The cable openings in the inner face of a robot's upper arm need a removable cover, tight to IP54. Measure x backward and z upward from the shoulder axis. The face has round ends of radius 81 at z = 0 and 61 at z = 445, a hollow front edge of radius 560 and a bowed back edge of radius 1200. Round collars of radius 80 and 60.5 turn at those two ends, 1 mm off the face. Two stop heads, Ø16, stand at (-46, 80) and (-37, 385). The elbow sweeps past 5.5 mm off the face. The shoulder's fixed stop pin, Ø22 with its sleeve, passes only 5 mm off it, on a radius of 92 about the shoulder axis. A soft seal, 1 mm thick when squeezed, goes under the cover and pushes back with about 50 kPa. 300 a year.

Only 5 mm is free between the arm and the passing stop pin, and 5.5 mm at the elbow. The seal takes 1 mm and I give the cover 2 mm, which leaves 2 mm of running clearance at the pin and 2.5 mm at the elbow. A socket head 3 mm high would strike the elbow, so the six M3 screws are countersunk; their cones are 1.7 mm deep and fit the sheet.

The cover is laser-cut from 5052, drilled and countersunk in a jig, and painted. At nearly 370 mm it is too long for the shop's tumbler, so its outer edge is broken on the mill.

Its outline follows the arm, 0.5 mm inside the edge. Arcs of radius 82 and 62.5 keep it 2 mm clear of the collars, and two cut corners keep it 1 mm clear of the stop heads. The screws run along both edges, at most 159 mm apart, which is enough for so soft a seal.

CAD program (CadQuery, mm):

```python
"""Arm cover, drawn flat: x and y here are the brief's x and z, from the shoulder axis. z = 0 is the face on the seal; the screws enter from the top."""

import math
import cadquery as cq

UPPER_ARM = 445
CLEAR = {3: 3.4, 4: 4.5, 5: 5.5, 6: 6.6, 8: 9, 10: 11}
HEAD = {3: 5.5, 4: 7, 5: 8.5, 6: 10, 8: 13, 10: 16}
STOP_M = 10
COLLAR2_R = 80
ARM_R2, ARM_R3, ARM_FRONT_R, ARM_BACK_R = 81, 61, 560, 1200
ARM_COVER_THICK, ARM_COVER_FOOT = 2, 62
ARM_STOPS = ((-46, 80), (-37, 385))
ARM_SCREWS = ((-33, 106), (-15, 239), (-25, 362), (86, 80), (86, 239), (67, 388))
COLLAR3_R = 60.5


def tangent_centre(length, r1, r2, radius, side):
    """Centre of the arc that touches circles at the origin and at (length, 0) on that side; a negative radius is a hollow flank."""
    a, b = abs(radius - r1), abs(radius - r2)
    u = (length ** 2 + a * a - b * b) / (2 * length)
    return cq.Vector(u, -side * math.copysign(math.sqrt(a * a - u * u), radius))


def link(length, r1, r2, upper, lower, thickness):
    """Two round ends, at the origin and at (length, 0), and two tangent arcs."""
    flanks = []
    for side, radius in ((1, upper), (-1, lower)):
        centre = tangent_centre(length, r1, r2, radius, side)
        ways = [(cq.Vector(x, 0) - centre).normalized() for x in (0, length)]
        middle = (ways[0] + ways[1]).normalized()
        flanks.append([centre + way * abs(radius) for way in (ways[0], middle, ways[1])])
    (a0, a1, a2), (b0, b1, b2) = flanks
    return (
        cq.Workplane("XY")
        .moveTo(a0.x, a0.y)
        .threePointArc(a1, a2)
        .threePointArc((length + r2, 0), b2)
        .threePointArc(b1, b0)
        .threePointArc((-r1, 0), a0)
        .close()
        .extrude(thickness)
    )


def arm(inset=0):
    """Hollow in front, bowed behind."""
    return link(
        UPPER_ARM, ARM_R2 - inset, ARM_R3 - inset, -ARM_FRONT_R - inset, ARM_BACK_R - inset, ARM_COVER_THICK
    ).rotate((0, 0, 0), (0, 0, 1), 90)


cover_top = UPPER_ARM - 14
cover = (
    arm(0.5)
    .intersect(
        cq.Workplane("XY")
        .box(220, cover_top - ARM_COVER_FOOT, ARM_COVER_THICK, centered=False)
        .translate((-100, ARM_COVER_FOOT, 0))
    )
    .cut(cq.Workplane("XY").circle(COLLAR2_R + 2).extrude(ARM_COVER_THICK))
    .cut(cq.Workplane("XY").center(0, UPPER_ARM).circle(COLLAR3_R + 2).extrude(ARM_COVER_THICK))
)

clear = HEAD[STOP_M] / 2 + 1
for (x, z), way in zip(ARM_STOPS, (-1, 1)):  # clear of the round stops
    cover = cover.cut(
        cq.Workplane("XY")
        .box(x + clear + 100, 80 + clear, ARM_COVER_THICK, centered=False)
        .edges("|Z")
        .fillet(clear - 1)
        .translate((-100, min(z - way * clear, z + way * 80), 0))
    )

# screws
result = (
    cover.faces(">Z")
    .workplane(origin=(0, 0, 0))
    .pushPoints(ARM_SCREWS)
    .cskHole(CLEAR[3], 2 * (1.12 * 3 + 0.05), 90)
)
```
